This is the upright cross wall of a driverless forklift's welded chassis. The lift mast is bolted to its front. Heights are from the floor, y from the truck's middle.

- Stands on a base plate at 105 mm, between side plates 20 mm thick whose inner faces are at y = ±500 and whose tops are at 1,350.
- Closes the body's front to just under the top cover, whose rim is at 1,467.
- Mast: M20 screws at y = ±382 and 20 mm pins at y = 0, both at heights 330 and 1,330. The mast rests on its own sill, and as a weldment may sit 3 mm high or low. The lower pin centres it sideways.
- The load pulls the upper two screws forward with 20 kN together.
- Two leg plates, y = 425 to 450 on each side, meet the front at height 225 and must be located for welding.
- Hoses pass in upright oval grommets, 140 x 50, at y = ±435, height 1,200; cables in a 50 mm grommet at y = 0, height 200.
- 150 a year.

The wall has to take the mast's pull, accept a mast that isn't quite true, and place its neighbours for welding. A flat S355 plate does all three, and the laser cuts every opening in one go.

It is 20 mm thick. Each upper screw pulls 10 kN, 118 mm from the side plate. Even if only the 80 mm of height between the hose slot and the side plate's top carries this, the stress is 10,000 x 118 / (80 x 20² / 6) = 221 N/mm².

The mast's holes are upright slots. The lower pin's is 20.3 mm wide, so it centres the mast, and 26.3 mm high, so the mast can still settle on its sill. The upper pin and the screws have slots 24 mm wide and 30 mm high, which don't fight the lower pin.

Two tabs on each edge, 80 mm long and 15 mm deep, enter the side plates. Slots of 25.6 x 80.6 mm take tabs on the legs.

The model, in FreeCAD:

```python
"""Bulkhead, drawn flat: x is the truck's y, y is the height from the floor, and z runs back from the front face."""

import FreeCAD as App
import Part
from FreeCAD import Vector

SIDES = (-1, 1)
PLATE = 20
BASE_Z, BASE_T = 75, 30
FLOOR_Z = BASE_Z + BASE_T
FRAME_Y = 500
BULKHEAD_TOP = 1460
DUCT_Y, DUCT_Z = 435, 1200  # where hoses and cables leave the body
DUCT_D = 50
DUCT_RUN = 90
LOW_DUCT_Z = 200
TAB_L = 80
TAB_H = 15
TAB_ZS = (185, 1000)
LEG_TAB_Z = 225
LASER_PLAY = 0.3
MAST_DOWEL_D, MAST_SLOT_W, MAST_SLOT_RUN = 20, 24, 6  # upright slots in the bulkhead let the welded mast settle on its sill
LEG_Y = 450
LEG_T = 25
OUTER_Y = 382
TIE_T = 60
MOUNT_ZS = (300, 1300)


def rectangle(x0, x1, y0, y1):
    """A block as thick as the plate."""
    return Part.makeBox(x1 - x0, y1 - y0, PLATE, Vector(x0, y0, 0))


def tab_slot(t, play):
    """For a tab that runs along y."""
    return rectangle(-play, t + play, -TAB_L / 2 - play, TAB_L / 2 + play)


def upright_slot(x, y, run, width):
    """A round-ended slot along y, centred on (x, y), with run between the centres of its ends."""
    r = width / 2
    y0, y1 = y - run / 2, y + run / 2
    edges = [
        Part.LineSegment(Vector(x + r, y0, 0), Vector(x + r, y1, 0)).toShape(),
        Part.Arc(Vector(x + r, y1, 0), Vector(x, y1 + r, 0), Vector(x - r, y1, 0)).toShape(),
        Part.LineSegment(Vector(x - r, y1, 0), Vector(x - r, y0, 0)).toShape(),
        Part.Arc(Vector(x - r, y0, 0), Vector(x, y0 - r, 0), Vector(x + r, y0, 0)).toShape(),
    ]
    return Part.Face(Part.Wire(edges)).extrude(Vector(0, 0, PLATE))


plate = rectangle(-FRAME_Y, FRAME_Y, FLOOR_Z, BULKHEAD_TOP)
tabs = [rectangle(-FRAME_Y - TAB_H, FRAME_Y + TAB_H, z - TAB_L / 2, z + TAB_L / 2) for z in TAB_ZS]
plate = plate.multiFuse(tabs).removeSplitter()

cuts = []
for y in (-LEG_Y, LEG_Y - LEG_T):
    cuts.append(tab_slot(LEG_T, LASER_PLAY).translated(Vector(y, LEG_TAB_Z, 0)))
for s in SIDES:
    cuts.append(upright_slot(s * DUCT_Y, DUCT_Z, DUCT_RUN, DUCT_D))
cuts.append(Part.makeCylinder(DUCT_D / 2, PLATE, Vector(0, LOW_DUCT_Z, 0)))
for z, dowel in zip(MOUNT_ZS, (MAST_DOWEL_D + LASER_PLAY, MAST_SLOT_W)):  # the lower dowel centres the mast, the upper only leads it onto its screws
    cuts.append(upright_slot(0, z + TIE_T / 2, MAST_SLOT_RUN, dowel))
    for s in SIDES:
        cuts.append(upright_slot(s * OUTER_Y, z + TIE_T / 2, MAST_SLOT_RUN, MAST_SLOT_W))

result = plate.cut(cuts)
Part.show(result)
```
